Three flat pins of a C14 plug end need a common insulating support, which also closes the back of a contact housing. Yearly need: 100,000.

Measure depth from the adapter's socket face and height from its slots' middle.
- Housing: rear face at depth 29, 27.4 mm wide from −7.8 to +8.4, with a stem below that narrows from 15.4 mm to a round end of 6.65 radius about −13.1. Its rooms are two of 6.85 × 10.9 at ±6.35 across and +0.35 up, and one 8.7 square with 3.9 corners at −11.8, joined to a 3.85 wide channel reaching +6.
- Pins, 2 × 4 mm: at ±7 across, −1 up, and on the centre, +3 up. They start at 22.6.
- Contacts: backs at 22.6; tails under the pins, ending at 28. Those of the outer pins are 3.4 wide and 1 thick, centred at ±6.35 across; earth's is 3.6 wide and 0.8 thick, on the centre, with an inside bend of 0.85.
- Plug recess: floor at 33, 24.25 × 16.3 mm, centred at +1.

Plugging in pushes the contacts rearward, up to 67 N in all. PVC melt at 20 MPa will surround the joint and must reach neither pins nor contacts. Keep 3 mm creepage between poles.

The carrier must seal and take a push, so it is PBT-GF30 V0, stiff and flame-retardant. A two-part mould forms everything along one pull.

A 2 mm plate covers the housing's rear. Behind it a 21.5 × 12.4 mm pad, 2 mm thick, becomes the recess floor: it can lie flat on the mould and keep melt off the pin slots.

Forward, spigots 6.3 mm long enter the housing's rooms. They are 0.06 mm oversize at the root and taper by 1.2°, so they start easily and end tight. They also lengthen the path between poles.

Bores of 3.7 × 7.8 mm leave room for the power pins' joints with their 3.4 mm tails. The bore floors lie at 28.05, just 0.05 mm behind the tails, and take the plug's push. The pin slots are 1.94 × 3.94 mm, a light press on 2 × 4 pins.

CAD program (CadQuery, mm):

```python
"""Pin carrier."""

import math
import cadquery as cq

slot_pitch = 12.7
c14_z = 1
pin_t = 2
pin_w = 4
pin_pitch = 14
earth_offset = 4
lobe_z, lobe_flank = -13.1, 10
floor_y = 33
draft, side_draft = 0.5, 1
core_rear = (13.7, 8.4, -7.8, 6.65)
core_corner_r, core_r, root_r = 2.2, 0.8, 0.3
housing_end = 29
carrier_t = 2
pocket_mouth, pocket_z = (6.85, 10.9, 1.5), 0.35  # a room is: width, height, corner radius
earth_pocket = (8.7, 8.7, 3.9)
earth_pocket_z = -11.8
riser_way = 3.85
riser_way_top = 6
riser_way_r = 0.6
spigot_bore, spigot_bore_z, spigot_wall, spigot_taper = (3.7, 7.8), -0.2, 1.6, 1.2
pad_w, pad_h, pad_r, pad_z = 21.5, 12.4, 3, 0.2
fit, press = 0.2, 0.06  # play and interference, over both sides
earth_strip = (0.8, 0.85)
base_y = 22.6
tail_end = 28
power_z, earth_pin_z = c14_z - earth_offset / 2, c14_z + earth_offset / 2
slot_xs = (-slot_pitch / 2, slot_pitch / 2)
pin_places = ((-pin_pitch / 2, power_z), (pin_pitch / 2, power_z), (0, earth_pin_z))


def across(y):
    """The plane across the adapter at depth y; its normal points to the socket face."""
    return cq.Workplane("XZ", origin=(0, y, 0))


def drafted(profile, y, end_y, taper):
    """The faces of a sketch at depth y, lofted to end_y; a positive taper narrows them on the way."""
    plane = across(y)
    place = plane.plane.location
    inset = abs(end_y - y) * math.tan(math.radians(taper))
    solids = []
    for face in profile:
        start = face.outerWire()
        end = start.offset2D(-inset, "intersection")[0].moved(cq.Location((0, 0, y - end_y)))
        solids.append(cq.Solid.makeLoft([start.moved(place), end.moved(place)]))
    return plane.newObject(solids)


def core_outline(half, top, under, lobe):
    """Housing and carrier: a block for line and neutral, and a round-ended stem for earth."""
    flank = math.radians(lobe_flank)
    foot = (lobe * math.cos(flank), lobe_z - lobe * math.sin(flank))
    neck = foot[0] + (under - foot[1]) * math.tan(flank)
    return (
        cq.Sketch()
        .segment(foot, (neck, under))
        .segment((neck, under), (half, under))
        .segment((half, under), (half, top))
        .segment((-foot[0], foot[1]), (-neck, under))
        .segment((-neck, under), (-half, under))
        .segment((-half, under), (-half, top))
        .segment((half, top), (-half, top))
        .arc(foot, (0, lobe_z - lobe), (-foot[0], foot[1]))
        .assemble()
        .reset()
        .vertices(cq.selectors.BoxSelector((-half - 1, lobe_z, -1), (half + 1, top + 1, 1)))
        .fillet(core_corner_r)
        .reset()
    )


def room(size, grow=0):
    """Width, height and corner radius of a room in the core, larger by grow over both sides."""
    w, h, r = size
    return w + grow, h + grow, r + grow / 2


def rounded_rect(w, h, r):
    return cq.Sketch().rect(w, h).vertices().fillet(r).reset()


def pocket_mouths(grow=0):
    """The three rooms where they leave the housing: earth with the way for its riser, neutral and line."""
    riser = (riser_way, riser_way_top - earth_pocket_z, riser_way_r)
    return (
        cq.Sketch()
        .push([(0, earth_pocket_z)])
        .face(rounded_rect(*room(earth_pocket, grow)))
        .reset()
        .push([(0, (earth_pocket_z + riser_way_top) / 2)])
        .face(rounded_rect(*room(riser, grow)))
        .reset()
        .clean()
        .vertices(cq.selectors.BoxSelector((-10, earth_pocket_z + 1, -1), (10, 0, 1)))
        .fillet(riser_way_r)
        .reset()
        .push([(x, pocket_z) for x in slot_xs])
        .face(rounded_rect(*room(pocket_mouth, grow)))
        .reset()
    )


def carrier_plate():
    """Its pad is the floor of the C14 recess: it seats the core on the mould, and keeps the melt from the pins' slots."""
    plate = drafted(core_outline(*core_rear), housing_end, housing_end + carrier_t, side_draft)
    plate = plate.faces(">Y").edges().fillet(core_r)
    pad = cq.Sketch().push([(0, pad_z)]).face(rounded_rect(pad_w, pad_h, pad_r)).reset()
    return plate.union(drafted(pad, housing_end + carrier_t, floor_y, side_draft))


def make_pin_carrier():
    tip_y, stop_y = base_y + fit / 2, tail_end + fit / 4

    # spigots: tight at the root, they seal the rooms, prop their walls and lengthen the creepage
    spigots = drafted(pocket_mouths(press), housing_end, tip_y, spigot_taper)
    carrier = carrier_plate().union(spigots)
    carrier = carrier.edges("<Y").chamfer(fit)

    # room for the welds; its floor stops the contacts' tails
    bores = (
        cq.Sketch()
        .push([(x, spigot_bore_z) for x in slot_xs])
        .face(rounded_rect(*spigot_bore, root_r))
        .reset()
        .push([(0, earth_pocket_z)])
        .face(rounded_rect(*room(earth_pocket, -2 * spigot_wall)))
        .reset()
        .push([(0, earth_pin_z + pin_w / 2 - sum(earth_strip))])
        .rect(riser_way + 2 * fit, 2 * pin_w)
        .reset()
    )
    carrier = carrier.cut(drafted(bores, stop_y, tip_y, -draft))

    pin_slots = (
        across(floor_y)
        .pushPoints(pin_places)
        .rect(pin_t - press, pin_w - press)
        .extrude(floor_y - stop_y)
    )
    return carrier.cut(pin_slots)


result = make_pin_carrier()
```
